A round guard keeps hands out of a blimp drone's propeller. Three spokes hold its band, and this piece joins one spoke to the band. Datum: the band's outside at its aft edge; x radially outward, z forward, in mm.

- Band: 358 outside diameter, 24 wide, 1.52 thick, with 2.4 mm holes at z 6 and z 18 for 2.2 × 6.5 thread-forming screws, driven from inside.
- Spoke: 6 mm carbon tube, ending at x −7.4, z −8.2. It runs outward and 21.5° forward.
- Propeller: the tips pass at x −14, z 12. Forward of z 0, nothing of this piece may stand inside the band.
- Load: a 40 N push by hand anywhere on the band, in any direction.
- Outdoors, in sun; 144 a year.

The blade tips leave no room inside the band, so the clip's jaw lies outside it, 6.6 mm thick and 11 mm wide. Behind the band's aft edge the clip reaches inward to the spoke, and forms a ledge on which the band stands.

It is printed in ASA on its side, so that the jaw bends along the layers. A 40 N push at the band's forward edge puts 40 × 24 = 960 N mm on the jaw's root, over 80 mm³, or 12 MPa. Each screw bites about 5 mm into the jaw.

The spoke is bonded 15 mm deep in a 6.3 mm socket, with 2.35 mm of wall round it. The socket has a pointed roof, with 1 mm of wall over the point: lying on its side, it prints without support, and the point lets air out as the glue goes in.

The part in FreeCAD (millimetres):

```python
"""Ring clip. The origin is on the guard's outside, at its aft edge."""

import math
import FreeCAD as App
import Part
from FreeCAD import Vector

GLUE = 0.15
SMALL_PILOT = 1.8
RING_R, RING_WIDE, RING_AT = 179, 24, 37  # the guard's outside, and its aft edge
RING_THICK = 1.52
SPOKE_D = 6
SPOKE_FROM = (20, -31)
SPOKE_TO = (172, 29)
CLIP_W, CLIP_JAW, CLIP_SOCKET, CLIP_SCREWS = 11, 6.6, 15, (6, 18)
X = Vector(1, 0, 0)
Y = Vector(0, 1, 0)

SPOKE_LONG = math.floor(math.dist(SPOKE_FROM, SPOKE_TO))

start, end = (Vector(r, 0, z) for r, z in (SPOKE_FROM, SPOKE_TO))
along = (end - start).normalize()
across = along.cross(Y)
spoke = start + along * SPOKE_LONG - Vector(RING_R, 0, RING_AT)
mouth, side = spoke - along * CLIP_SOCKET, across * (CLIP_W / 2)

outline = [
    mouth + side,
    mouth - side,
    spoke + along * 4 - side,
    Vector(CLIP_JAW, 0, -6),
    Vector(CLIP_JAW, 0, RING_WIDE + 1),
    Vector(-1, 0, RING_WIDE + 1),
    Vector(-1, 0, 0),
    Vector(-RING_THICK - 3, 0, 0),
]
profile = Part.Face(Part.makePolygon(outline + outline[:1]))
clip = profile.translated(Y * (-CLIP_W / 2)).extrude(Y * CLIP_W)

# the two corners at the mouth and the two on the jaw's inside
rounded = outline[:2] + outline[3:5]
clip = clip.makeFillet(1.5, [e for e in clip.Edges if any((e.CenterOfMass - p).Length < 0.01 for p in rounded)])

clip = clip.cut(Part.makeCylinder(RING_R, 2 * RING_WIDE, Vector(-RING_R, 0, 0)))

# a pointed roof prints without support, and vents the glue
socket_r = SPOKE_D / 2 + GLUE
d = socket_r / math.sqrt(2)
low, high = spoke + Y * d - across * d, spoke + Y * d + across * d
tip = spoke + Y * (2 * d)
socket = Part.Wire([
    Part.Arc(high, spoke - Y * socket_r, low).toShape(),
    Part.LineSegment(low, tip).toShape(),
    Part.LineSegment(tip, high).toShape(),
])
clip = clip.cut(Part.Face(socket).extrude(along * (-CLIP_SOCKET - 1)))

for z in CLIP_SCREWS:
    clip = clip.cut(Part.makeCylinder(SMALL_PILOT / 2, 20, Vector(-10, 0, z), X))

result = clip.removeSplitter()
Part.show(result)
```
